- The roof and sides of a shallow suction box that lifts a 1,422 x 1,118 mm layer of cans.
- Datum: centre of the top, x along the long side.
- A perforated plate closes the box; its underside lies 80 mm below the top. Five ribs support the roof at x = 0, ±272 and ±544.
- Through the roof: eight 28 mm pillars at x = ±544 and ±652, y = ±243; four 50 mm cup housings at (±648, ±513); a 28 mm switch boss at (330, -410).
- On the roof at (170, -410): a suction pipe of 78 mm bore.
- Guard bars move outside, with inner faces 1,480 and 1,176 mm apart.
- Up to 0.1 bar of suction.
- Each bay between ribs must be reachable for cleaning.
- Must be airtight and light; 200 a year.

Roof and four sides in one folded sheet leave only the corners to weld shut, which makes an airtight box easier. I use 3 mm 5052-H32: it folds at a 3 mm inside radius and welds well. Between ribs 272 mm apart, 0.1 bar bends the roof to 0.01 x 272² / (2 x 3²) = 41 MPa, so the sheet needs no beads.

The tray measures 1,470 x 1,166 mm. It overhangs the layer by 24 mm a side and keeps 5 mm from each guard bar. The sides reach 77 mm down and meet the closing plate.

Holes for pillars, switch boss and cup housings are 0.3 mm over size, so these parts locate themselves for welding. The suction opening is 78 mm, like the pipe's bore. Six 80 mm hatches, one for each bay, take standard rubber plugs. All holes are cut in the flat, before folding.

The part in FreeCAD (millimetres):

```python
"""Pickup tray. A sheet with its four edges folded down; the corners are welded shut."""

import math
import FreeCAD as App
import Part
from FreeCAD import Vector


def corners(x, y):
    return [(x, y), (-x, y), (-x, -y), (x, -y)]


WELD_GAP = 0.3
BEAM_Y = 243
PILLAR_D = 28
PILLAR_PITCH = 108
PICKUP_L, PICKUP_W, PICKUP_H, SHEET_T = 1470, 1166, 80, 3
HATCH_D, HATCHES = 80, [(side * x, 385) for x in (136, 408, 640) for side in (-1, 1)]  # a plugged hole for cleaning each bay
SUCTION_PITCH = (34, 40)
RIB_X = [8 * SUCTION_PITCH[0] * k for k in range(-2, 3)]
PILLAR_X = RIB_X[-1], RIB_X[-1] + PILLAR_PITCH  # the inner pillars stand on the outer ribs, which take the load off the tray's sheet
PILLARS = [spot for x in PILLAR_X for spot in corners(x, BEAM_Y)]
INLET_AT = (170, -410)
SWITCH_AT = (330, -410)
CUP_AT = (648, 513)
WELL_D = 50


def block(x0, x1, y0, y1, z0, z1):
    return Part.makeBox(x1 - x0, y1 - y0, z1 - z0, Vector(x0, y0, z0))


TRAY_R = 3
TRAY_EAR = 2.5
TRAY_H = PICKUP_H - SHEET_T
TRAY_HOLES = [(PILLAR_D + WELD_GAP, [*PILLARS, SWITCH_AT]), (WELL_D + WELD_GAP, corners(*CUP_AT)), (78, [INLET_AT]), (HATCH_D, HATCHES)]

edge = TRAY_R + SHEET_T


def fold(reach, length):
    """A folded edge on the +x side, with its bend."""
    x, y = reach / 2, edge - length / 2

    def bend(radius):
        mid = radius * math.sqrt(0.5)
        return Part.Arc(
            Vector(x - edge, y, radius - edge),
            Vector(x - edge + mid, y, mid - edge),
            Vector(x - edge + radius, y, -edge),
        ).toShape()

    sides = Part.makePolygon([
        Vector(x, y, -edge),
        Vector(x, y, -TRAY_H),
        Vector(x - SHEET_T, y, -TRAY_H),
        Vector(x - SHEET_T, y, -edge),
    ]).Edges
    root = Part.makeLine(Vector(x - edge, y, -SHEET_T), Vector(x - edge, y, 0))
    wire = Part.Wire([bend(edge), *sides, bend(TRAY_R), root])
    return Part.Face(wire).extrude(Vector(0, length - 2 * edge, 0))


sheet = block(edge - PICKUP_L / 2, PICKUP_L / 2 - edge, edge - PICKUP_W / 2, PICKUP_W / 2 - edge, -SHEET_T, 0)
walls = []
for turn, reach, length in ((0, PICKUP_L, PICKUP_W), (90, PICKUP_W, PICKUP_L), (180, PICKUP_L, PICKUP_W), (270, PICKUP_W, PICKUP_L)):
    end = length / 2 - edge + TRAY_EAR
    ear = block(reach / 2 - SHEET_T, reach / 2, -end, end, -TRAY_H, -edge)
    for shape in (fold(reach, length), ear):
        walls.append(shape.rotated(Vector(0, 0, 0), Vector(0, 0, 1), turn))
tray = sheet.multiFuse(walls).removeSplitter()

holes = [
    Part.makeCylinder(d / 2, SHEET_T + 2, Vector(x, y, -SHEET_T - 1))
    for d, spots in TRAY_HOLES
    for x, y in spots
]

result = tray.cut(holes)
Part.show(result)
```
